- Forms the underside of a benchtop centrifuge's lid, over the chilled chamber. It covers the lid's insulation, so that the chamber can be wiped clean.
- Datum is the underside of the flat steel lid plate. Against it lie a foam disc, 420 mm across and 8 mm thick, and in its centre a clear pane, 60 mm across and 8 mm thick. The part is held by these three.
- The plate has a 26 mm sight hole on the rotor's axis, which must stay open to view.
- Room: the chamber's rim gasket is 442 mm across inside. Bucket caps swing up to 16 mm below the plate.
- Air in the chamber goes down to −10 °C and condenses. Users wipe with 70% ethanol. No liquid may reach the foam.
- It carries only its own weight and the push of a wiping hand.
- 3,000 a year.

The foam needs a smooth, closed cover that is wide, shallow and almost unloaded. At 3,000 a year, vacuum-formed ABS suits this: a disc 432 mm across needs only a one-sided tool.

- **Dish:** the 2 mm floor lies against foam and pane, so its underside is 10 mm below the plate. That leaves 6 mm above the swinging caps and 5 mm to the gasket all round.
- **Side wall:** it slopes 1 mm in 10 mm to leave the tool. The inner corner's 3 mm radius just clears the foam's edge.
- **Rim:** it ends 0.2 mm short of the plate, which leaves room for a bead of silicone.
- **Sight hole:** it is drilled to 26 mm after forming, like the plate's. The floor then overlaps the pane by 17 mm all round, a broad land for sealant.

ABS may craze under repeated wiping with ethanol, so this has to be tested.

The model, in CadQuery:

```python
"""Lid liner."""

import cadquery as cq

PORT_D = 36
LID_FOAM = 8
LINER_R = 216
LINER_T = 2
SIGHT_D = PORT_D - 10


def liner_form(t):
    floor = t - LID_FOAM - LINER_T
    return (
        cq.Workplane("XZ")
        .polyline([(0, 0), (LINER_R - t, 0), (LINER_R - 1 - t, floor), (0, floor)])
        .close()
        .revolve(360, (0, 0, 0), (0, 1, 0))
        .faces("<Z")
        .edges()
        .fillet(5 - t)
    )


# room for the sealant
sealant = cq.Workplane("XY", origin=(0, 0, -0.2)).circle(LINER_R + 1).extrude(1)

liner = (
    liner_form(0)
    .cut(liner_form(LINER_T))
    .cut(sealant)
    .faces("<Z")
    .workplane(origin=(0, 0, 0))
    .hole(SIGHT_D)
)

result = liner
```
